On top of a prosthetic hand's main crank pin sits a small arm that pulls the thumb shut through a ball joint. The pin ends in a 7.37 mm square with 1.3 mm corners, 2.4 mm high above a round shoulder, and an M4 stud, 9 mm washer and nut clamp the arm there; from the square's centre and the shoulder, the ball's 3 mm stud stands at (-8.15, 5.92) mm and the ball's underside at 3.2 mm height, and a loose slide block lies 0.1 mm below the shoulder and must not climb off the pin. At full grip the ball joint pulls 500 N sideways, 5.2 mm above the shoulder, while the crank swings up to 133° each way; the yearly need is 250.

The ball's stud is 10.1 mm from the square, so 500 N can twist the arm with up to 5 Nm. A clamped round joint might creep under that, so the arm has a matching 7.4 mm square hole and the nut only holds it down. Steel suits the small bearing faces.

The plate is 2.5 mm thick, 0.1 mm more than the square's height, so the washer clamps the arm and not the pin's end. Round the square I leave a 6.6 mm radius, which gives 1.9 mm of metal at the corners and also reaches over the slide block. The outline tapers to 3.5 mm radius round the stud.

A 4.5 mm boss rises 0.7 mm to the ball's seat. It lifts the joint clear of the plate and lengthens the stud's press fit to 3.2 mm. Outline, square and stud hole are milled in one set-up, which keeps the angle between them true; the underside is then faced.

CAD program (build123d, mm):

```python
"""Thumb crank. The origin lies on the main crank's axis: the square's centre is at (5, 0) and the pin's shoulder at z = 12.4."""

import math
from collections import namedtuple
from build123d import *

Z = Vector(0, 0, 1)
CUT = Mode.SUBTRACT
PRESS = 0.02
LEAD_IN = 0.3
PITCH = {1.6: 0.35, 2: 0.4, 2.5: 0.45, 3: 0.5, 4: 0.7, 6: 1}  # ISO 261 coarse
CRANK_THROW = 5
CRANK_SQUARE = 7.4
THUMB_THROW, THUMB_LEAD, THUMB_CRANK_Z, BALL_Z = 6.7, 118, (12.4, 14.9), 17.6
BALL_JOINT = (3, 8, 4, 2.5, 6)  # bore, outside, width of ball, width of ring, ball
PIN = 3


def polar(r, angle, centre=(0, 0)):
    x, y, *_ = centre
    return x + r * math.cos(math.radians(angle)), y + r * math.sin(math.radians(angle))


def point(frame, *p):
    return (frame * Pos(*p)).position


def heading(frame, v):
    return point(frame, v) - frame.position


def facing(at, way):
    """A frame at that point with its z along that way."""
    return Location(Plane(at, z_dir=way))


THUMB_PIN = polar(THUMB_THROW, THUMB_LEAD)
Bore = namedtuple("Bore", "at way d depth kind sink through")


def reamed(at, way, d, depth, through=True, lead_in=LEAD_IN):
    return Bore(Vector(at), way, round(d, 2), depth, "ream", lead_in and d + 2 * lead_in, through)


def pilot(hole):
    """Diameter and full depth of the drill that goes first."""
    if hole.kind == "tap":
        return round(hole.d - PITCH[hole.d], 2), hole.depth + 2 * PITCH[hole.d]
    return (round(hole.d - 0.2, 1), hole.depth + 0.6) if hole.kind == "ream" else (hole.d, hole.depth)


def cut_holes(holes):
    for hole in holes:
        d, deep = pilot(hole)
        r, mouth = hole.d / 2, max(hole.sink - hole.d, 0) / 2
        line = [(0, 0), *([(r + mouth, 0)] if mouth else []), (r, mouth), (r, hole.depth)]
        if not hole.through and d < hole.d:
            line += [(d / 2, hole.depth), (d / 2, deep)]
        spin(line + [(0, hole.depth if hole.through else deep + 0.18 * d)], facing(hole.at, hole.way), CUT)


def spin(line, at=Location(), mode=Mode.ADD):
    """Revolves a closed line of (radius, z)."""
    face = Face(Wire.make_polygon([(r, 0, z) for r, z in line]))
    revolve(at * face, Axis(at.position, heading(at, Z)), mode=mode)


def rod(d, start, end, at=Location(), mode=Mode.ADD):
    add(at * Solid.make_cylinder(d / 2, end - start, Plane.XY.offset(start)), mode=mode)


def web(a, b):
    """Two circles (x, y, radius) and what lies between their tangents."""
    way = math.degrees(math.atan2(b[1] - a[1], b[0] - a[0]))
    side = math.degrees(math.acos((a[2] - b[2]) / math.dist(a[:2], b[:2])))
    near, far = ([polar(c[2], way + turn, c) for turn in turns] for c, turns in ((a, (side, 180, -side)), (b, (-side, 0, side))))
    return Face(Wire([Edge.make_three_point_arc(*near), Edge.make_line(near[2], far[0]), Edge.make_three_point_arc(*far), Edge.make_line(far[2], near[0])]))


BALL_SEAT = BALL_Z - BALL_JOINT[2] / 2
THUMB_CRANK_HOLES = [reamed((*THUMB_PIN, BALL_SEAT), -Z, PIN - PRESS, BALL_SEAT - THUMB_CRANK_Z[0], lead_in=0.15)]

with BuildPart() as piece:
    with BuildSketch(Plane.XY.offset(THUMB_CRANK_Z[0])):
        add(web((CRANK_THROW, 0, 6.6), (*THUMB_PIN, 3.5)))
        with Locations((CRANK_THROW, 0)):
            RectangleRounded(CRANK_SQUARE, CRANK_SQUARE, 1.3, mode=CUT)
    extrude(amount=THUMB_CRANK_Z[1] - THUMB_CRANK_Z[0])
    rod(4.5, THUMB_CRANK_Z[1], BALL_SEAT, Pos(*THUMB_PIN))
    cut_holes(THUMB_CRANK_HOLES)

result = piece.part
```
